At each end of a tiller's 70 mm cross tube, a side plate 8 mm thick with a 66 mm hole has to be joined squarely to the tube, whose end stops 27 mm short of the plate's inner face. At one end the same part also houses a spherical roller bearing, 80 mm outside and 23 wide, flush with that face and loaded with up to 16 kN by a chain. The plate has four M10 bolts on a 78 mm radius, 60° apart, since the remaining sector faces the chain's room; the place is muddy, and 600 parts are needed a year.

Tube and bearing must share one axis and the plate must stand square to it, so I turn all their seats in a single part. Only the bolts centre the plate, and their 11 mm holes let it lie up to 1 mm off; it still covers the bearing's ring by 6 mm. S235 is chosen because it is welded to the tube. That weld runs only 11 mm from the bearing's seat, and can pull it by more than the 0.03 mm that an H7 bore allows. It can also tilt the flange's face, on which the plate must stand square. So the part goes to the welder with its seat turned to 79, and with 1 mm left on the face and on the bearing's shoulder. After welding, the face is cut to size and the seat bored to 80 H7, 23 deep, in one clamping, true to the tube, with a new 0.5 mm chamfer at its mouth to lead the bearing in.

From the plate inward, the finished bore is 80 for 23 mm, then a 64 shoulder 4 mm thick (5 before it is cut), then a 70.3 socket that takes 7 mm of tube. The bearing's outer ring is trapped between that shoulder and the side plate, whose hole is only 66. No circlip is needed. At 16 kN the seat sees 16,000 / (80 × 23) = 9 MPa.

The flange is 180 across and 14 thick once its face is cut (15 before), which leaves 6.5 mm outside the 11 mm bolt holes. Behind it the body drops to 90, so nuts can sit on the flange's back. The end without a bearing uses the same part, which saves a second drawing and set-up. There only the face is cut after welding, and the seat stays at 79.

The part in build123d (millimetres):

```python
"""Tube flange. z runs outward along the tube's axis from the tiller's middle: the tube ends at z = 527, and the side plate's inner face is at z = 554.
It is drawn as it goes to the welder, with stock on the face and the bearing's seat."""

import math
from build123d import *

def toward(centre, reach, angle):
    return centre[0] + reach * math.cos(math.radians(angle)), centre[1] + reach * math.sin(math.radians(angle))


def bearing_of(a, b):
    """The angle at which b lies from a."""
    return math.degrees(math.atan2(b[1] - a[1], b[0] - a[0]))


def circle_of(reach, count, first=0, centre=(0, 0)):
    return [toward(centre, reach, first + 360 * k / count) for k in range(count)]


def steps(start, *runs):
    """One side of a turned section, as (radius, z): from start, each run is (diameter, where it ends); a third number is its diameter there, if it tapers."""
    points = []
    for diameter, end, *taper in runs:
        points += [(diameter / 2, start), ([diameter, *taper][-1] / 2, end)]
        start = end
    return points


def section(outside, bore=(), edge=0.5):
    """The half section between an outside and a bore, with its square outer edges chamfered."""
    corners = [*outside, *(bore[::-1] or [(0, outside[-1][1]), (0, outside[0][1])])]
    corners = [p for p, q in zip(corners, corners[1:] + corners[:1]) if p != q]
    points = []
    for a, b, c in zip(corners[-1:] + corners, corners, corners[1:] + corners[:1]):
        before, after = math.dist(a, b), math.dist(b, c)
        turn = ((b[0] - a[0]) * (c[1] - b[1]) - (b[1] - a[1]) * (c[0] - b[0])) / before / after
        if turn > 0.99 and b[0] > 0 and min(before, after) > 2 * edge > 0:
            points += [toward(b, edge, bearing_of(b, a)), toward(b, edge, bearing_of(b, c))]
        else:
            points.append(b)
    return [(round(r, 4), round(z, 4)) for r, z in points]


CLEAR = {3: 3.4, 4: 4.5, 5: 5.5, 6: 6.6, 8: 9, 10: 11, 12: 13.5, 14: 15.5, 16: 17.5, 20: 22}
BEARINGS = {6204: (20, 47, 14, 28.6), 6205: (25, 52, 15, 33.6), 6206: (30, 62, 16, 40), 6208: (40, 80, 18, 53), 7206: (30, 62, 16, 40),  # bore, outside, width, inner ring
            1208: (40, 80, 18, 53.6), 22208: (40, 80, 23, 53), "NJ207": (35, 72, 17, 48), "NJ1007": (35, 62, 14, 44.5)}
PIVOT = (930, 415)  # the tiller swings about its cross tube
TUBE_D = 70
SIDE_IN = 554
HEAD_R = 90
HEAD_FLANGE = 14
HEAD_BOLTS = [toward(PIVOT, 78, a) for a in (75, 135, 195, 255)]
TUBE_END = SIDE_IN - 27
ROTOR_BEARING = SIDE_IN - BEARINGS[22208][2]
WELD_STOCK = 1  # on the face, the bearing's shoulder and the seat's diameter; after welding they are cut to 554, 531 and 80 H7
TUBE_FLANGE = section(steps(TUBE_END - 7, (80, TUBE_END - 2), (90, SIDE_IN - HEAD_FLANGE), (2 * HEAD_R, SIDE_IN + WELD_STOCK)),
                      steps(TUBE_END - 7, (TUBE_D + 0.3, TUBE_END), (64, ROTOR_BEARING + WELD_STOCK), (80 - WELD_STOCK, SIDE_IN + WELD_STOCK)))


def half_section(points):
    with BuildSketch(Plane.XZ) as half:
        Polygon(*points, align=None)
    return half.sketch


def discs(diameter, centres, plane=Plane.XY):
    with BuildSketch(plane) as shape:
        with Locations(*centres):
            Circle(diameter / 2)
    return shape.sketch


def drill(diameter, centres, plane=Plane.XY, depth=None):
    """Holes along the plane's normal in the piece being built: right through, or from the plane to a depth."""
    extrude(discs(diameter, centres, plane if depth else plane.offset(-2000)), amount=depth or 4000, mode=Mode.SUBTRACT)


with BuildPart() as flange:
    revolve(half_section(TUBE_FLANGE), Axis.Z)
    drill(CLEAR[10], circle_of(math.dist(PIVOT, HEAD_BOLTS[0]), 6)[:4])

result = flange.part
```
